- One side of the short tower that carries the two lifting arms of a poolside chair. 200 a year.
- Datum: the poolside, on which the chair's wheels stand, under the lower arm pin; x to the rear, z up, in mm.
- Lower pin at (0, 435), upper pin at (78, 620). Each has an 18 mm spigot here and a 24 mm shoulder inside; a 28 mm cap outside clamps the cheek to the shoulder.
- The opposite cheek's inner face is 112 mm away.
- It stands on a cross tube: x 5 to 125, z 60 to 140, corner radius 8.
- A back plate, 10 thick and 112 wide, joins the cheeks at x 110 to 120, from the tube's top to z 650. A 12 mm deck meets the outside at z 195 to 207.
- Shared with the other cheek: up to 5 kN at the upper pin, 4.2 kN at the lower, and 2 kN m of forward bending.
- Wet, chlorinated air.

Everything here lies in one plane, so the cheek is a flat laser-cut plate of 4 mm S235, welded in and then galvanised and coated with the chassis. The pin holes are 18.2 mm, because they keep their zinc. They are left out of the laser cut and reamed in line with the other cheek after welding.

The front edge runs 28 mm ahead of the lower pin, which leaves 19 mm of steel beside the hole and room for the cap. With the back plate the two cheeks form a channel 148 mm deep, and 2 kN m gives about 44 MPa at its free front edge.

That edge is pressed down at the foot, and it lies ahead of the tube. If the cheek only stood on the tube's top, the push would end at the rounded corner. So the cheek is coped round the corner and goes on 66 mm down the front wall as a toe that narrows to 8 mm, with a 100 mm radius leading into it. Stress will be higher there than in the channel, and a load test must show it.

CAD program (CadQuery, mm):

```python
"""Tower cheek, drawn lying flat: y here is the brief's z, and the inner face lies on z = 0."""

import cadquery as cq

ROOT_Z = 435
LINK_X, LINK_Z = 78, 185  # from a lift arm pin to the levelling link's pin
SPIGOT_D = 18
ZINC = 0.2  # room in the chassis' pin holes, which keep their zinc
CHANNEL_T = 4
RAIL_H = 80
RAIL_Z = 100
CROSS_FROM = 5
CROSS_R = 8
RAIL_TOP = RAIL_Z + RAIL_H / 2
TOWER_FRONT = -28
TOWER_BACK = 120
TOWER_TOP = 650
TOWER_KNEE, TOWER_TOE_Z, TOWER_TOE_W = 160, 74, 8  # each cheek goes on down the cross tube's front wall, and is welded to it


def plate(corners, thick, holes, diameter):
    """A flat piece on z = 0 inside corners (x, y, radius), with round holes at (x, y)."""
    flat = (
        cq.Workplane("XY")
        .polyline([c[:2] for c in corners])
        .close()
        .pushPoints(holes)
        .circle(diameter / 2)
        .extrude(thick)
    )
    for x, y, radius in corners:
        if radius:
            flat = flat.edges(cq.selectors.NearestToPointSelector((x, y, thick / 2))).fillet(radius)
    return flat


TOWER_PINS = [(0, ROOT_Z), (LINK_X, ROOT_Z + LINK_Z)]
hole = SPIGOT_D

cope = [(CROSS_FROM - TOWER_TOE_W, TOWER_TOE_Z, 3), (CROSS_FROM, TOWER_TOE_Z, 0), (CROSS_FROM, RAIL_TOP, CROSS_R)]
outline = [*cope, (TOWER_BACK, RAIL_TOP, 0), (TOWER_BACK, TOWER_TOP, 0), (TOWER_FRONT, TOWER_TOP, 30), (TOWER_FRONT, TOWER_KNEE, 100)]

result = plate(outline, CHANNEL_T, TOWER_PINS, hole + ZINC)
```
